Design the gear that brings one motor's torque to the hollow input of a robot's shoulder reducer.

The input tube is 65.04 mm outside and 47 mm inside. Its seat is 30 mm long and ends at an 80 mm shoulder, which is the datum. A key 12 mm wide and 25 mm long stands 3 mm out of the seat. A second gear turns the other way, with its hub 31 mm from the shoulder.

The motor's pinion has 20 hardened teeth of module 4, 20 degrees, from 0 to 30 mm, on an axis 112 mm away. It gives 86 N m at your gear for long periods and 216 N m at peak, in both directions, at up to 1,670 rpm. The gears run in oil. Yearly need: 150.

Centres of 112 mm and module 4 make 56 teeth in all, so this gear has 36. It's 30 mm wide, which uses the pinion's full face and ends flush with the tube, 1 mm short of the next hub. There's no room for a hub of its own.

The peak tooth force is 216 / 0.072 = 3.0 kN. That bends the teeth little, about 66 MPa, but presses the flanks with some 660 MPa, so I choose 16MnCr5, turned, hobbed and case-hardened. The bore is ground afterwards, because hardening moves it.

The bore is 65.00 mm on a 65.04 mm seat. Even on the hollow tube that press fit carries about 600 N m at a friction of 0.12, so the key is a safeguard. Its keyway is 12.04 mm wide and runs right through.

The model, in CadQuery:

```python
"""Hollow wheel."""

from math import acos, cos, degrees, pi, radians, sin, tan
import cadquery as cq

KEY_PLAY = 0.04  # on the width of a hub's keyway
MODULE, TEETH, WIDTH, BORE = 4, 36, 30, 65
KEY_HEIGHT, KEY_SUNK, KEY_WIDTH = 8, 5, 12  # DIN 6885
BACKLASH = 0.2
CHAMFER = 0.5


def polar(radius, angle):
    return radius * cos(radians(angle)), radius * sin(radians(angle))


def toothed(module, teeth, backlash=BACKLASH):
    """The outline of a 20 degree involute gear with a tooth on +x."""
    pitch = module * teeth / 2
    base, root, tip = pitch * cos(radians(20)), pitch - 1.25 * module, pitch + module

    def half(r):
        roll = acos(min(base / r, 1))
        return degrees((pi * module / 2 - backlash) / (2 * pitch) + tan(radians(20)) - radians(20) - tan(roll) + roll)

    foot = root + 0.45 * module
    rounding = [(root + up * module, half(foot) + degrees(out * module / root)) for up, out in ((0, 0.38), (0.13, 0.13), (0.45, 0))]
    side = rounding + [(r, half(r)) for r in ((foot + tip) / 2, tip)]
    # Ends and middles of the arcs in turn, from one gap over the tooth to the next gap
    tooth = [(r, -angle) for r, angle in side] + [(tip, 0)] + side[::-1] + [(root, 180 / teeth)]
    points = [polar(r, 360 * k / teeth + angle) for k in range(teeth) for r, angle in tooth]

    outline = cq.Workplane("XY").moveTo(*points[0])
    for middle, end in zip(points[1::2], points[2::2] + points[:1]):
        outline = outline.threePointArc(middle, end)
    return outline.close()


outer = MODULE * (TEETH + 2) / 2 + 0.01
inner = BORE / 2

# The turned blank, its seam in a tooth gap and within the keyway
blank = (
    cq.Workplane("XZ")
    .polyline([
        (outer - CHAMFER, 0),
        (outer, CHAMFER),
        (outer, WIDTH - CHAMFER),
        (outer - CHAMFER, WIDTH),
        (inner + CHAMFER, WIDTH),
        (inner, WIDTH - CHAMFER),
        (inner, CHAMFER),
        (inner + CHAMFER, 0),
    ])
    .close()
    .revolve(360, (0, 0, 0), (0, 1, 0))
    .rotate((0, 0, 0), (0, 0, 1), 180 / TEETH)
)

# Width of the hub's keyway, and its depth from the axis
width, depth = KEY_WIDTH + KEY_PLAY, BORE / 2 + KEY_HEIGHT - KEY_SUNK + 0.3
keyway_slot = cq.Workplane("XY").box(depth, width, WIDTH, centered=(False, True, False))

result = (
    toothed(MODULE, TEETH)
    .extrude(WIDTH)
    .intersect(blank, clean=False)
    .cut(keyway_slot, clean=False)
)
```
